A lidar head, a camera and lamps are fixed to a hollow steel bar on top of a driverless truck. Four M6 screws pass right through the bar, and at each one something has to keep it from being squeezed flat.

- The bar is square tube, 40 × 40 × 3 mm. It is drilled to suit this part.
- The head's flat tray lies on top; brackets and lamps sit below. Both need to sit flush on the bar.
- Each screw is tightened to 6 kN and must drop in freely from above.
- The part must stay put when the screws are out, and close its holes in the bar against damp.
- 1,200 are needed a year.

The clamping force should go straight from tray to bracket, so a stiff sleeve bridges the tube. It is sawn from S235 precision tube, which needs no turning, to exactly the bar's 40 mm, so both ends lie flush.

The bore is 7 mm, 1 mm over the screw, so a long screw finds its way down even if the weld has pulled the sleeve a little. The outside is 10 mm, which keeps the holes in the bar small. That leaves 40 mm² of steel, and 6 kN presses it with 150 MPa. This is safe for S235, but tightening an M6 screw to its own limit would not be, so these screws need a set torque.

Each sleeve is welded into the bar at both ends. That holds it when the screws are out and seals its holes. The beads stand proud of the bar, so they are ground flush before tray and brackets go on. The weld must therefore run down into the joint, so that what is left still holds and seals.

CAD program (build123d, mm):

```python
"""Bar sleeve."""

from build123d import *

TUBE = 40


def profile(*corners):
    """A face from its corners; a third number rounds that corner."""
    face = Face(Wire.make_polygon([c[:2] for c in corners]))
    for corner in corners:
        if len(corner) > 2 and corner[2]:
            face = face.fillet_2d(corner[2], [face.vertices().sort_by_distance((*corner[:2], 0))[0]])
    return face


def turned(*corners):
    """Revolves a half section, given as (diameter, z), about the z axis."""
    revolve(Plane.XZ * profile(*[(d / 2, z) for d, z in corners]), Axis.Z)


inside = 7
outside = 10

with BuildPart() as sleeve:
    turned((inside, 0), (outside, 0), (outside, TUBE), (inside, TUBE))

result = sleeve.part
```
